On the rear panel of a wheeled chiller, the mains breaker's lever needs shielding from sideways knocks, yet a fingertip must still work it. From the breaker's centre on the panel's outer face, a round bush 16.5 mm across stands out 5.5 mm, and the 8 mm wide lever swings 25° up and down, its tip sweeping 11.5 mm each way and standing 19.6 mm out at either end. The breaker's M3 threads lie 22 mm above and below the centre, and the lower screw's head, whose top edge is 19 mm below the centre, must stay free; a cover's tab takes the corner more than 16.5 mm to the left and 23.5 mm up, a grille begins 26 mm to the left, the air is that of an ordinary room, and the yearly number is 1,500.

Two walls beside the lever do this job. I laser-cut the guard from 1.2 mm DC01 steel, bend it into a channel and powder-coat it.

The walls stand 15 mm off the panel. At either end of its swing the lever's tip is at 19.6 mm, so 4.6 mm stays proud for a finger. A sideways knock within 15 mm of the panel meets a wall first, though anything farther out can still strike the tip. The walls are 33.2 mm apart inside, which leaves 12.6 mm on each side of the lever. They run from 12 mm below the centre to 15 mm above it, past the tip's 11.5 mm sweep, and their outer corners are rounded to 4 mm.

A 17.5 mm hole fits over the breaker's bush, and a narrow ear reaches up to the upper screw. Bush and screw together keep the guard from turning, so one screw is enough. The ear is only 11.6 mm wide, which keeps it clear of the cover's tab.

CAD program (CadQuery, mm):

```python
"""Breaker guard."""

import cadquery as cq

SKIN = 1.2
BREAKER_HOLES = 44

WIDTH = 35.6
DEPTH = 27
HEIGHT = 15
BEND = 1.2  # inside radius of the folds

# Sheet folded into a channel along y
inside = (
    cq.Workplane("XY", origin=(0, 1.5, SKIN))
    .box(WIDTH - 2 * SKIN, DEPTH, HEIGHT - SKIN, centered=(True, True, False))
    .edges("|Y and <Z")
    .fillet(BEND)
)
guard = (
    cq.Workplane("XY", origin=(0, 1.5, 0))
    .box(WIDTH, DEPTH, HEIGHT, centered=(True, True, False))
    .edges("|Y and <Z")
    .fillet(BEND + SKIN)
    .cut(inside)
    .edges("|X and >Z")
    .fillet(4)
)

# Fastening tab
tab = (
    cq.Workplane("XY")
    .center(0, 19.5)
    .rect(11.6, 15)
    .extrude(SKIN)
    .edges("|Z")
    .fillet(2)
)
guard = guard.union(tab)

# Holes for the breaker's bush and the upper screw
guard = guard.cut(cq.Workplane("XY").circle(17.5 / 2).extrude(SKIN))
guard = guard.cut(
    cq.Workplane("XY").center(0, BREAKER_HOLES / 2).circle(3.4 / 2).extrude(SKIN)
)

result = guard
```
